A hollow shaft is needed to carry a wrist drive the length of a robot's forearm, with a second shaft of 20 mm running inside it. From its rear end, a gear with a 32-tooth internal spline, module 1 and 30 mm bore, sits at 4 to 30 mm, held by a circlip behind it. Two ball bearings of 35 × 55 × 10 mm stand at 126 to 136 and 676 to 686 mm, and 35 mm lip seals at 111 to 119 and 694 to 702 mm. The inner shaft's bearing, 24 mm across, is at 696 to 701 mm. A sleeve with the same spline begins at 724.5 mm, and the next shaft at 758 mm. That sleeve's inner neighbour is a 20 mm coupling. The rear part passes a 40 mm bore. Torque peaks at 19 N·m and speed at 1,800 rpm, in grease; 400 a year.

Strength hardly matters here: the thinnest neck, 29 mm outside and 24.3 mm inside, sees about 8 MPa. The bearings, the seals and the inner shaft set the sizes.

The main length is 38 mm outside, which gives both bearings a shoulder, and 22 mm inside, 1 mm clear of the inner shaft all round. At peak torque the whole tube twists by less than 0.1°. Behind the rear bearing it drops to 35 mm, and so passes the 40 mm bore. At the front the bore opens to 24 mm for the inner bearing, and ahead of it to 24.3 mm, so that the bearing slides freely as far as its seat.

Precision tube of quenched and tempered 42CrMo4 needs turning only at its ends. Splines are hobbed on both, with 29 mm necks for the hob's run-out, and grooves take the circlips. Lip seals would wear a track into soft steel at 3.3 m/s, so the skin is induction-hardened and plunge-ground beneath them.

CAD program (FreeCAD, mm):

```python
"""J5 tube. z runs forward, and the rear end lies at z = 100, so places here are 100 more than in the brief."""

import math

import FreeCAD as App
import Part
from FreeCAD import Vector

PLAY = 0.04  # off the diameter of spigots and sliding shafts
PRESS = 0.02  # on the diameter of bearing seats, m5 and N7
LIGHT_PRESS = 0.011  # on seats up to 24 across, k6 and M6
LEAD_IN = 0.5


def polar(radius, angle):
    return radius * math.cos(math.radians(angle)), radius * math.sin(math.radians(angle))


TUBE_SPLINE = (1, 32, 0, 0.04)  # module, teeth, shift, backlash
# start, then (diameter, end) of each step outside and inside
TUBE_STEPS = (100, [(34, 102.4), (32.3, 104), (34, 118), (29, 130), (35 - PLAY, 224.4), (33, 226), (35 + PRESS, 236), (38, 776), (35 + PRESS, 786), (33, 787.6), (35 - PLAY, 824), (29, 836), (34, 856)], [(22, 796), (24 - LIGHT_PRESS, 801), (24.3, 856)])
TUBE_SPLINES = [(100, 118), (836, 856)]


def stepped(start, steps, side):
    """One side of a turned profile, with its outer corners chamfered; side is 1 outside and -1 in a bore."""
    points = []
    for k, (d, end) in enumerate(steps):
        begin = steps[k - 1][1] if k else start
        for z, way, other in ((begin, 1, k - 1), (end, -1, k + 1)):
            beside = 0 <= other < len(steps)
            drop = side * (d - steps[other][0]) / 2 if beside else 9
            is_groove = beside and other and steps[other][1] - steps[other - 1][1] < 2
            corner = [(d / 2 - side * LEAD_IN, z), (d / 2, z + way * LEAD_IN)] if drop > 1.6 and not is_groove else [(d / 2, z)]
            points += corner[::way]
    return points


def turned(steps):
    """Revolves a stepped piece about z."""
    start, outside, inside = steps
    profile = stepped(start, outside, 1) + stepped(start, inside, -1)[::-1]
    points = [Vector(r, 0, z) for r, z in profile]
    section = Part.Face(Part.makePolygon(points + points[:1]))
    return section.revolve(Vector(0, 0, 0), Vector(0, 0, 1), 360)


def half_tooth(radius, module, teeth, shift, backlash):
    """Half the angle, in degrees, that a 20 degree involute tooth takes up at a radius."""
    pressure, pitch_radius = math.radians(20), module * teeth / 2
    roll = math.acos(min(1, pitch_radius * math.cos(pressure) / radius))
    thickness = module * (math.pi / 2 + 2 * shift * math.tan(pressure)) - backlash
    return math.degrees(thickness / 2 / pitch_radius + math.tan(pressure) - pressure - math.tan(roll) + roll)


def flank(gear, low, high, count):
    """(radius, half angle) up a flank, from low to high modules about the pitch circle."""
    module, teeth, shift, backlash = gear
    radii = [module * (teeth / 2 + shift + low + (high - low) * k / (count - 1)) for k in range(count)]
    return [(r, half_tooth(r, module, teeth, shift, backlash)) for r in radii]


def hobbed(piece, gear, span):
    """Cuts the gaps of a spur gear or spline; a tooth stands on +x."""
    start, end = span
    module, teeth = gear[:2]
    sides = [[Vector(*polar(r, side * (180 / teeth - half)), start) for r, half in flank(gear, -1.25, 1.05, 7)] for side in (1, -1)]
    curves = []
    for side in sides:
        curve = Part.BSplineCurve()
        curve.interpolate(side)
        curves.append(curve.toShape())
    tip = Vector(sides[0][-1].x + module, 0, start)
    outline = Part.Wire([
        curves[0],
        Part.makeLine(sides[0][-1], tip),
        Part.makeLine(tip, sides[1][-1]),
        curves[1],
        Part.makeLine(sides[1][0], sides[0][0]),
    ])
    gap = Part.Face(outline).extrude(Vector(0, 0, end - start))
    gaps = [gap.rotated(Vector(0, 0, 0), Vector(0, 0, 1), (k + 0.5) * 360 / teeth) for k in range(teeth)]
    return piece.cut(gaps)


# turned by half a tooth, so that the seam falls in a gap and no tooth is split
tube = turned(TUBE_STEPS).rotated(Vector(0, 0, 0), Vector(0, 0, 1), 180 / TUBE_SPLINE[1])
for span in TUBE_SPLINES:
    tube = hobbed(tube, TUBE_SPLINE, span)

result = tube
Part.show(result)
```
